This cover closes the left rear of a visitor robot and slides off backward for service. From the floor under the axle (x forward, y left, z up), its front edge runs through x 72, 76, -80, -178 and -251 at z 222, 280, 508, 792 and 962, where y is 183, 183, 137, 70 and 25; there it laps over the front cover, and five hooks, cemented inside this cover after painting, hold the edge to it. A collar's underside is at z 962. At the back it meets its counterpart at y 0, on a ridge that passes x -336 at z 222 and leans 3 degrees forward. Measured across from the ridge and up it from floor level, M4 bracket nuts are at 86/258 and 44/690, and hatch screws at 112/330 and 86/560; the hatch reaches 127 mm out at 290 and 92 at 600. An emergency switch of 22.3 mm goes at x -240, z 764. A scanner looks out below z 246, ahead of x -60. Indoor use; 20 yearly.

A large double-curved skin at 20 a year suits vacuum forming: one tool, 8 mm ABS sheet for the 4 mm wall, then trimming, drilling and paint, on the outside only, because the hooks are cemented to bare ABS. The sheet is drawn sideways, so the draw is only about 183 mm deep. It still thins the sheet: a frame of 550 x 850 mm holds 0.47 m², and the tool's walls add about 0.27 m², so about 0.63 of the thickness is left. From 8 mm that is 5 mm on average, and less on the deep walls; 4 mm sheet would leave only 2.5 mm. Measure the first forming at the insert holes, which need the full 4 mm. The back face slants 8 degrees from the ridge, which gives the tool its draft, and the creases are rounded.

The lower front edge is cut up to z 246 for the scanner, with a ramp from x -120 to -60. The top ends at z 960.5, 1.5 mm below the collar, because 740 mm of ABS grows about 1.2 mm over 20 K.

The hatch opening stays at least 18 mm inside the hatch's outline, so the hatch laps over firm material. Its two screws get 5 mm holes for melted-in inserts. The bracket screws get 5.5 mm holes, with play for the M4 screws. The switch has a 22.5 mm hole.

The model, in CadQuery:

```python
"""Left side."""

import math
import cadquery as cq

UP = (0, 0, 1)
FORE = (1, 0, 0)


def sin(degrees):
    return math.sin(math.radians(degrees))


def cos(degrees):
    return math.cos(math.radians(degrees))


def tan(degrees):
    return math.tan(math.radians(degrees))


SHEET_GAP = 0.8
NECK_X = -270
SHELL_T = 4
BACK_X, BACK_LEAN, BACK_VEE = -336, 3, 8  # the back is two flat faces that meet in a ridge
SHELL_ROWS = (  # z, half width, half width of the back, x of the crease, width of its facet
    (222, 183, 159, 72, 14),
    (280, 183, 154, 76, 14),
    (337, 172, 145, 29, 13),
    (394, 161, 136, -14, 12),
    (451, 149, 127, -50, 10),
    (508, 137, 119, -80, 8),
    (565, 124, 111, -105, 6),
    (622, 111, 102, -125, 5),
    (678, 98, 91, -142, 4),
    (735, 84, 79, -159, 4),
    (792, 70, 66, -178, 4),
    (849, 56, 52, -199, 4),
    (905, 41, 37, -223, 4),
    (962, 25, 21, -251, 4),
    (1019, 9, 5, -281, 4),  # the run of the faces beyond the top
)
SHELL_LOW, SKIRT_Z, SHELL_TOP = SHELL_ROWS[0][0], SHELL_ROWS[1][0], SHELL_ROWS[-2][0]
SKIRT_BLEND, FACET_R = 8, 8  # half the height of the round between skirt and sweep; the rounds of the creases
SHELL_WASTE = (25, 10)  # formed on below, and at the other edges, and cut off
SHELL_RIM = SHELL_TOP - 1.5  # free under the collar, so that the plastic can grow
SHELL_HOLE = 5.5
BACK_SCREWS = ((86, 258), (44, 690))
GAP_Z, GAP_FROM, GAP_RAMP = 246, -120, 60  # the scanner looks out under the raised front edge
TRIM_R = 7
HATCH_Z = (290, 600)
HATCH_HALF = (127, 92)
HATCH_LAP = 22
HATCH_SCREWS = ((112, 330), (86, 560))
STOP_AT, STOP_HOLE = (-240, 764), 22.5  # x and height on the left side; IEC 60947-5-1


def corner_arc(before, corner, after, radius):
    """Start, middle and end of the arc that rounds a right-hand corner of a path."""
    a, b = (corner - before).normalized(), (after - corner).normalized()
    inward = (b - a).normalized()
    centre = corner + inward * (radius / math.cos(a.getAngle(b) / 2))
    spots = (
        centre + cq.Vector(-a.y, a.x) * radius,
        centre - inward * radius,
        centre + cq.Vector(-b.y, b.x) * radius,
    )
    return [(spot.x, spot.y) for spot in spots]


def ridge_x(z):
    return BACK_X + (z - SHELL_LOW) * tan(BACK_LEAN)


def shell_corners(z, half, back, crease, facet):
    """The left half of a section: ridge, the two ends of the rear facet, the two ends of the front facet."""
    corner = ridge_x(z) + back * tan(BACK_VEE)
    flank = corner + 1.35 * (half - back)
    points = ((ridge_x(z), 0), (corner, back), (flank, half), (crease, half), (crease + 2 * facet, half - facet))
    return [cq.Vector(x, y, z) for x, y in points]


def shell_rings(rows, wall):
    """Each row's corners up to the crease, moved in by wall, square to the sloping faces."""
    rings, out = [shell_corners(*row) for row in rows], []
    for k, corners in enumerate(rings):
        rises = [b - a for a, b in zip(rings[max(k - 1, 0)], rings[min(k + 1, len(rings) - 1)])]
        ways = [b - a for a, b in zip(corners, corners[1:])]
        inward = [cq.Vector(way.y, -way.x).normalized() for way in ways]
        moved = []
        for i, (corner, rise) in enumerate(zip(corners[:4], rises)):
            m, n = inward[i - 1], inward[i]
            p, q = (wall * math.hypot(1, normal.dot(rise) / rise.z) for normal in (m, n))
            if i == 0:
                shift = cq.Vector(q / n.x, 0)
            else:
                shift = cq.Vector(p * n.y - q * m.y, m.x * q - n.x * p) * (1 / m.cross(n).z)
            moved.append(corner + shift)
        out.append(moved)
    return out


def side_section(corners, wall):
    """The left side, drawn on past the ridge and past the crease."""
    past = SHELL_WASTE[1] + wall
    edge = corners[3] + cq.Vector(3 * past, 0)
    start = corners[0] - cq.Vector(tan(BACK_VEE), 1) * past
    end = edge + cq.Vector(tan(BACK_VEE), -1) * (edge.y + past)
    rear = corner_arc(start, corners[1], corners[2], FACET_R - wall)
    front = corner_arc(corners[1], corners[2], edge, FACET_R - wall)
    return (
        cq.Workplane("XY", origin=(0, 0, edge.z))
        .moveTo(start.x, start.y)
        .lineTo(*rear[0])
        .threePointArc(rear[1], rear[2])
        .lineTo(*front[0])
        .threePointArc(front[1], front[2])
        .lineTo(edge.x, edge.y)
        .lineTo(end.x, end.y)
        .close()
        .val()
    )


def between(low, high, z):
    return [p + (q - p) * ((z - p.z) / (q.z - p.z)) for p, q in zip(low, high)]


def shell_body(wall=0):
    """The upright skirt and the sweep above it, with the waste at both ends; with wall, the room inside."""
    skirt, sweep = shell_rings(SHELL_ROWS[:2], wall), shell_rings(SHELL_ROWS[1:], wall)
    knee = between(*skirt, SKIRT_Z - wall / 3)
    start = between(*skirt, knee[0].z - SKIRT_BLEND)
    sweep[0] = between(knee, sweep[1], knee[0].z + SKIRT_BLEND)
    blend = [
        [a * (1 - t) ** 2 + b * (2 * t * (1 - t)) + c * t ** 2 for a, b, c in zip(start, knee, sweep[0])]
        for t in (0, 0.5, 1)
    ]
    if wall:  # the room closes before the faces do
        sweep[-1] = between(*sweep[-3:-1], SHELL_TOP + 2 * SHELL_WASTE[1])
    foot = between(*skirt, SHELL_LOW - SHELL_WASTE[0])
    low = cq.Solid.makeLoft([side_section(foot, wall), side_section(start, wall)], True)
    middle, high = (
        cq.Solid.makeLoft([side_section(corners, wall) for corners in rings]) for rings in (blend, sweep)
    )
    above = cq.Workplane("XY", origin=(0, 0, SHELL_TOP + SHELL_WASTE[1])).rect(2000, 2000).extrude(200)
    return cq.Workplane(obj=low).union(middle).union(cq.Workplane(obj=high).cut(above))


def side_outline():
    """What is kept of a side, in X and height, as a block."""
    plane = cq.Workplane("XZ", origin=(0, SHEET_GAP / 2, 0))
    # as seen from the side, the crease is a line up the skirt, then arcs up the sweep
    points = [(row[3], row[0]) for row in SHELL_ROWS[:-1]]
    outline = plane.moveTo(*points[0]).lineTo(*points[1])
    for middle, end in zip(points[2::2], points[3::2]):
        outline = outline.threePointArc(middle, end)
    outline = (
        outline.lineTo(BACK_X - 20, points[-1][1])
        .lineTo(BACK_X - 20, points[0][1])
        .close()
        .extrude(-200)
    )
    gap = (
        cq.Workplane("XZ", origin=(0, SHEET_GAP / 2, 0))
        .polyline([(GAP_FROM, SHELL_LOW), (-BACK_X, SHELL_LOW), (-BACK_X, GAP_Z), (GAP_FROM + GAP_RAMP, GAP_Z)])
        .close()
        .extrude(-200)
    )
    top = (
        cq.Workplane("XZ", origin=(0, SHEET_GAP / 2, 0))
        .center(NECK_X, SHELL_RIM + 50)
        .rect(200, 100)
        .extrude(-200)
    )
    return outline.cut(gap).cut(top)


HATCH = cq.Location((ridge_x(0), 0, 0), (0, 1, 0), BACK_LEAN)  # Z runs up the ridge


def on_back(y, z):
    """A place on the left of the shell's back, y across its face from the ridge, with +Z outward."""
    face = cq.Plane((y * sin(BACK_VEE), y * cos(BACK_VEE), z), UP, (-cos(BACK_VEE), sin(BACK_VEE), 0))
    return cq.Plane(HATCH * cq.Location(face))


HATCH_SEATS = [on_back(y, z) for y, z in HATCH_SCREWS]
HATCH_INSERT_D = 5
BACK_SEATS = [on_back(y, z) for y, z in BACK_SCREWS]


def on_sweep(column, z):
    """A column of the shell's rows at a height, and its slope there, by the parabola through the three nearest rows."""
    nearest = sorted(SHELL_ROWS, key=lambda row: abs(row[0] - z))[:3]
    (z0, a), (z1, b), (_, c) = sorted((row[0], row[column]) for row in nearest)
    step = z1 - z0
    u, rise, bow = (z - z1) / step, (c - a) / 2, a - 2 * b + c
    return b + rise * u + bow * u * u / 2, (rise + bow * u) / step


STOP_Y, STOP_SLOPE = on_sweep(1, STOP_AT[1])
STOP = cq.Plane((STOP_AT[0], STOP_Y, STOP_AT[1]), FORE, (0, 1, -STOP_SLOPE))


def hatch_opening():
    """Across and up, as a block through the back."""
    (low, high), (wide, narrow) = HATCH_Z, (half - HATCH_LAP for half in HATCH_HALF)
    return (
        cq.Workplane("YZ", origin=(NECK_X, 0, 0))
        .polyline([
            (-wide, low + HATCH_LAP),
            (wide, low + HATCH_LAP),
            (narrow, high - HATCH_LAP),
            (-narrow, high - HATCH_LAP),
        ])
        .close()
        .extrude(-100)
        .edges("|X")
        .fillet(2 * TRIM_R)
    )


def drill(place, d):
    return cq.Workplane(place).circle(d / 2).extrude(1.5 * SHELL_T, both=True)


def side_cover():
    """The left one, without the stop button's hole."""
    side = shell_body().cut(shell_body(SHELL_T)).intersect(side_outline()).cut(hatch_opening())
    for places, d in ((HATCH_SEATS, HATCH_INSERT_D), (BACK_SEATS, SHELL_HOLE)):
        for place in places:
            side = side.cut(drill(place, d))
    return side


result = side_cover().cut(drill(STOP, STOP_HOLE))
```
